- Keeps the eye of an air cylinder's rod in the middle of a two-plate arm, one spacer on each side of the eye.
- Both spacer and eye sit on a fixed 17 mm shaft.
- From the arm's mid-plane: the eye's side is at 15 mm, the plate's inner face at 50 mm.
- The eye should float about 0.5 mm each way, to find its own line.
- The eye is 30 mm across where the spacer meets it.
- The cylinder pulls with 2.4 kN and may lie 3° out of line, so the side force is about 125 N.
- The eye rocks slowly through about 22°. Damp, dirty surroundings.
- 80 a year.

This only fills a gap and takes a small side push, so mild steel precision tube, 22 x 3 mm, bored out from 16 to 17.25 mm, cut to length and zinc plated against the damp, is enough.

The gap is 50 - 15 = 35 mm. I make the spacer 34.5 mm long, which leaves the 0.5 mm of float on its side. The bore is 17.25 mm, so it slips over the shaft by hand during assembly.

With an outside of 22 mm, the whole end face bears on the 30 mm eye. Between its broken edges the ring's area is π/4 x (21.4² - 17.85²) = 109 mm², so 125 N makes about 1.1 MPa, which is little for mild steel. Edges are broken by 0.3 mm, so no burr scrapes the shaft or the eye.

CAD program (build123d, mm):

```python
"""Inner spacer. z runs along the shaft toward the plate, from the end at the eye, 15.5 mm from the arm's mid-plane."""

from build123d import *

RAIL_Y = 104
TUBE = 25
TUBE_WALL = 2
BAR = 20
BAR_Y = RAIL_Y - (TUBE - 2 * TUBE_WALL - BAR) / 2
ARM_HALF = 50
ARM_T = 12
BEARING_W = 10
SPACER_D = 22
SPACER_BORE = 17.25
PIVOT_BEARING_W = 9
PIVOT_SPACER_D = 30
PIVOT_SPACER_BORE = 25.25
HANGER_T = 15
TOOTH_W = 5
WHEEL_HALF = 48
THIN_SPACER = 5
END_PLAY = 0.5
HANGER_Y = BAR_Y - HANGER_T / 2
ARM_BEARING_Y = ARM_HALF + ARM_T - PIVOT_BEARING_W
SHORT_SPACER = HANGER_Y - ARM_HALF - ARM_T
END_SPACER = HANGER_T - PIVOT_BEARING_W
LONG_SPACER = ARM_BEARING_Y - TOOTH_W / 2
WHEEL_SPACER = 2 * (WHEEL_HALF - BEARING_W)
LIFT_EYE_T = 30
INNER_SPACER = ARM_HALF - LIFT_EYE_T / 2 - END_PLAY


def outline(section):
    """The (radius, z) corners of a turned section, with its chamfers cut."""
    corners, points = [Vector(p[0] / 2, p[1]) for p in section], []
    for k, (p, corner) in enumerate(zip(section, corners)):
        ends = (corners[k - 1], corners[(k + 1) % len(corners)])
        points += [corner + (end - corner).normalized() * p[2] for end in ends] if len(p) > 2 else [corner]
    return [(p.X, p.Y) for p in points]


def half_section(section):
    with BuildSketch(Plane.XZ) as sketch:
        Polygon(*outline(section), align=None)
    return sketch.sketch


def sleeve(bore, d, length, edge=None):
    e = (edge,) if edge else ()
    return [(bore, 0, *e), (d, 0, *e), (d, length, *e), (bore, length, *e)]


SPACERS = {"thin": (SPACER_BORE, SPACER_D, THIN_SPACER), "inner": (SPACER_BORE, SPACER_D, INNER_SPACER), "wheel": (SPACER_BORE, SPACER_D, WHEEL_SPACER),
           "short": (PIVOT_SPACER_BORE, PIVOT_SPACER_D, SHORT_SPACER), "long": (PIVOT_SPACER_BORE, PIVOT_SPACER_D, LONG_SPACER), "end": (SPACER_BORE, PIVOT_SPACER_D, END_SPACER)}


def spacer_section(kind):
    return sleeve(*SPACERS[kind], 0.3)


section = spacer_section("inner")

with BuildPart() as part:
    revolve(half_section(section), Axis.Z)

result = part.part
```
